A coarse screen stands in front of the pleated filter in a robot cleaner's dust box and catches fluff and hair. You design the frame that keeps its mesh flat.

Taking the centre of the filter's front face as datum:

- the filter is 82 wide and 36 high, and your part lies against it;
- the mesh is woven nylon, 0.2 thick and 81.4 x 35.4, glued to the frame on the filter's side;
- two upright guides in the box hold the stack: 82.3 apart, with lips that overlap its front by 3.5 at each side;
- frame and mesh together have 1.8 of depth.

Air pulls the mesh toward the filter, with 1.5 N at most when it is clogged. Block as little of the flow as you can. The user slides it out, taps it clean or rinses it. 60,000 a year.

With the mesh behind it, the frame may use 1.6 of the 1.8 depth. It is a flat plate, 82 x 36 x 1.6, moulded in ABS, which stands rinsing and takes the glue.

The side borders are 4 wide. The guides' lips cover 3.5 of that, so they shade none of the openings. Top and bottom have no lips, and 3 is enough there to glue the mesh to.

One upright and one cross bar, each 2 wide, divide the middle. They hold the mesh at half its span both ways, so it stays flat when handled, and they stiffen the thin plate.

That leaves four openings of 36 x 14, or 2,016 mm² out of 2,952, about 68% of the face. Their corners are rounded by 1, which spares the mould and leaves less room for fluff to lodge.

The part in CadQuery (millimetres):

```python
"""Screen frame. y is up, and z runs from its front toward the filter, the centre of whose front face lies at (0, 28.8, 1.8)."""

import cadquery as cq

FILTER_HALF = 41
FILTER_Z = (10.8, 46.8)
SCREEN_T = 1.8

z0, z1 = FILTER_Z
pane_w = FILTER_HALF - 5
pane_h = (z1 - z0) / 2 - 4

frame = (
    cq.Workplane("XY", origin=(0, (z0 + z1) / 2, 0))
    .rect(2 * FILTER_HALF, z1 - z0)
    .rarray(pane_w + 2, pane_h + 2, 2, 2)
    .rect(pane_w, pane_h)
    .extrude(SCREEN_T - 0.2)
)

# round corners of the panes
inside = cq.selectors.BoxSelector(
    (1 - FILTER_HALF, z0 + 1, -1), (FILTER_HALF - 1, z1 - 1, SCREEN_T + 1)
)
frame = frame.edges("|Z").edges(inside).fillet(1)

result = frame
```
